A welding cart carries a robot arm on a column near its nose, and a pair of members under the deck must bring the arm's moment back to the wheels. Measured from the arm's vertical axis, each member starts at a cross member's face 374 mm behind, meets an outrigger to the front castor 104 mm behind, and ends at the nose skirt's inner face 173 mm ahead. It is welded up against the deck. The column above is 150 mm square with 5 mm walls, and the skirt hides 47 mm below the deck's underside. The pair takes 150 N m of tilting in work and 240 in an emergency stop, plus 270 N of weight; the wire at the arm's end should move by well under a millimetre per metre of reach. 400 are needed a year.

Stiffness decides here. Per member the moment in an emergency stop is (240 + 270 x 0.104) / 2 = 134 N m, which a 40 x 40 x 4 steel tube carries at 23 MPa. Its 116,000 mm⁴ keep the tilt from 150 N m to 0.6 mrad at the arm's axis: 0.28 from the 270 mm between cross member and outrigger, 0.32 from the overhang.

The full 40 mm height still hides behind the skirt, with 7 mm to spare. At 40 mm wide, the tube can lie with its outer face flush with the column's, so the column's side wall stands over the rail's own side wall, with only the deck between.

It is one straight piece of S235 box section, sawn square at 547 mm, with no joint at the outrigger, where the moment is highest. Saw cuts are all it needs before welding, and it is powder coated with the frame.

CAD program (CadQuery, mm):

```python
"""Nose rail. z runs forward along it from the cross member's face, y points up; the arm's axis is at z = 374."""

import cadquery as cq

DECK_L = 1060
DECK_T = 3
TUBE = 40
CROSS_X = (23, 140, 490)  # cross members
NOSE_RAIL_WALL, NOSE_RAIL_R = 4, 6  # full square tubes run unbroken from the cross member to the nose skirt, below the column's side walls

length = DECK_L - DECK_T - CROSS_X[-1] - TUBE / 2
bore_width = TUBE - 2 * NOSE_RAIL_WALL

bore = (
    cq.Workplane("XY")
    .rect(bore_width, bore_width)
    .extrude(length)
    .edges("|Z")
    .fillet(NOSE_RAIL_R - NOSE_RAIL_WALL)
)

result = (
    cq.Workplane("XY")
    .rect(TUBE, TUBE)
    .extrude(length)
    .edges("|Z")
    .fillet(NOSE_RAIL_R)
    .cut(bore)
)
```
